Join two round bars that cross without touching: an upright post, 20 mm across, and a level rod, 12 mm across, whose axis passes 20 mm behind the post's. Both are stainless steel, the post a tube with 2 mm wall. The rod carries a touch screen.

Measured from the post's axis, the screen's stem grips the rod 49 mm to the left, and the screen's centre is 200 mm above the rod. A push of 30 N on the screen tries to turn the rod with 6 N m. On the screen's far edge, 171 mm from the post, it tries to turn this part round the post with 5 N m.

Height, side position and tilt are set on site with a key, each bar by itself. We build 25 a year.

Each bar has to be released alone, so each gets its own bore and its own screw. The bores are 20.1 and 12.1 mm. With the axes 20 mm apart, 3.9 mm of metal stays between them.

The rod is the harder one to hold. A screw presses it against its bore, and friction acts on both sides at 6 mm radius. With friction 0.15, 6 N m needs 6,000 / (2 × 0.15 × 6) = 3.3 kN. An M6 screw gives that at about 4 N m. The post, with its larger radius, needs only about 1.7 kN.

The block is 36 × 52 mm and 26 mm high, milled from 6061-T6. It leaves 10 mm of wall where each screw is tapped, about 1.7 diameters of thread. The screw tips may mark the bars, which I accept for the separate setting.

The part in build123d (millimetres):

```python
"""Post cross clamp. X runs to the right from the post's axis, Y to the rear, Z up. The origin lies 106 in front of the post's axis and 183 below the rod's."""

from typing import NamedTuple
from build123d import *

RIGHT = (1, 0, 0)
LEFT = (-1, 0, 0)
REAR = (0, 1, 0)
FRONT = (0, -1, 0)
UP = (0, 0, 1)
CUT = Mode.SUBTRACT
POST_Y = 106
POST_D = 20
ROD_D = 12
CROSS_Y = 126
CROSS_Z = 183
LOCK_L = 16
PITCH = {3: 0.5, 4: 0.7, 5: 0.8, 6: 1, 8: 1.25, 10: 1.5}


class Screws(NamedTuple):
    """A pattern of like screws: the points under their heads and the way their shanks point."""
    kind: str
    d: int
    length: float
    way: tuple
    points: list
    black: bool = False

    def along(self, *xs):
        """The pattern at each of these stations."""
        return self._replace(points=[(x + dx, y, z) for dx in xs for x, y, z in self.points])

    def on(self, side):
        """A pattern of the front side (-1), as it is there or on the rear side (1)."""
        return self._replace(way=(self.way[0], -side * self.way[1], self.way[2]), points=[(x, -side * y, z) for x, y, z in self.points])

    def lifted(self, by):
        """The pattern with washers of this thickness under its heads."""
        return self._replace(points=[tuple(v - w * by for v, w in zip(p, self.way)) for p in self.points])

    def only(self, x0, x1):
        return self._replace(points=[p for p in self.points if x0 < p[0] < x1])


def pair(pitch, middle=0):
    return middle - pitch / 2, middle + pitch / 2


POST_LOCKS = [Screws("Cap", 6, LOCK_L, LEFT, [(POST_D / 2 + LOCK_L, POST_Y, CROSS_Z)]), Screws("Cap", 6, LOCK_L, FRONT, [(0, CROSS_Y + ROD_D / 2 + LOCK_L, CROSS_Z)])]
BASE = (Align.CENTER, Align.CENTER, Align.MIN)


def across(axis, at):
    """The sketch plane square to an axis. Its coordinates are y, z for X; x, z for Y; x, y for Z."""
    return {"X": Plane.YZ.offset(at), "Y": Plane.XZ.offset(-at), "Z": Plane.XY.offset(at)}[axis]


def pull(sketch, axis, a, b, mode=Mode.ADD):
    extrude(sketch.sketch, b - a, dir={"X": RIGHT, "Y": REAR, "Z": UP}[axis], mode=mode)


def prism(axis, a, b, corners, mode=Mode.ADD):
    """An outline extruded from a to b. A corner is (u, v) or (u, v, radius)."""
    with BuildSketch(across(axis, a)) as outline:
        Polygon(*[c[:2] for c in corners], align=None)
        for c in corners:
            if len(c) > 2 and c[2]:
                fillet(outline.vertices().sort_by_distance((*c[:2], 0))[0], c[2])
    pull(outline, axis, a, b, mode)


def rect(u0, u1, v0, v1, r=0):
    return [(u0, v0, r), (u1, v0, r), (u1, v1, r), (u0, v1, r)]


def rod(at, way, d, length, mode=Mode.ADD):
    with Locations(Plane(at, z_dir=way)):
        Cylinder(d / 2, length, align=BASE, mode=mode)


def lathe(at, way, profile, mode=Mode.ADD):
    """A profile of (radius, height) revolved about the line through at along way."""
    out = Plane(at, z_dir=way).x_dir
    with BuildSketch(Plane(at, x_dir=out, z_dir=out.cross(Vector(way)))) as outline:
        Polygon(*profile, align=None)
    revolve(outline.sketch, Axis(at, way), mode=mode)


def bore(at, way, d, length):
    """A reamed or bored hole right through, with a lead-in."""
    lathe(at, way, [(0, 0), (d / 2 + 0.5, 0), (d / 2, 0.5), (d / 2, length), (0, length)], CUT)


def tapped(*patterns, blind=False, spare=2):
    """Threads that run out through the piece, or end two pitches past the screws with the tap drill three pitches deeper."""
    for s in patterns:
        for p in s.points:
            start = Vector(p) - Vector(s.way) * spare
            rod(start, s.way, s.d, spare + s.length + (2 * PITCH[s.d] if blind else 6), CUT)
            if blind:
                rod(p, s.way, round(s.d - PITCH[s.d], 1), s.length + 5 * PITCH[s.d], CUT)


with BuildPart() as clamp:
    prism("Z", *pair(26, CROSS_Z), rect(-16, 20, POST_Y - 16, CROSS_Y + 16, 3))
    bore((0, POST_Y, CROSS_Z - 13), UP, POST_D + 0.1, 26)
    bore((-16, CROSS_Y, CROSS_Z), RIGHT, ROD_D + 0.1, 36)
    tapped(*POST_LOCKS)

result = clamp.part
```
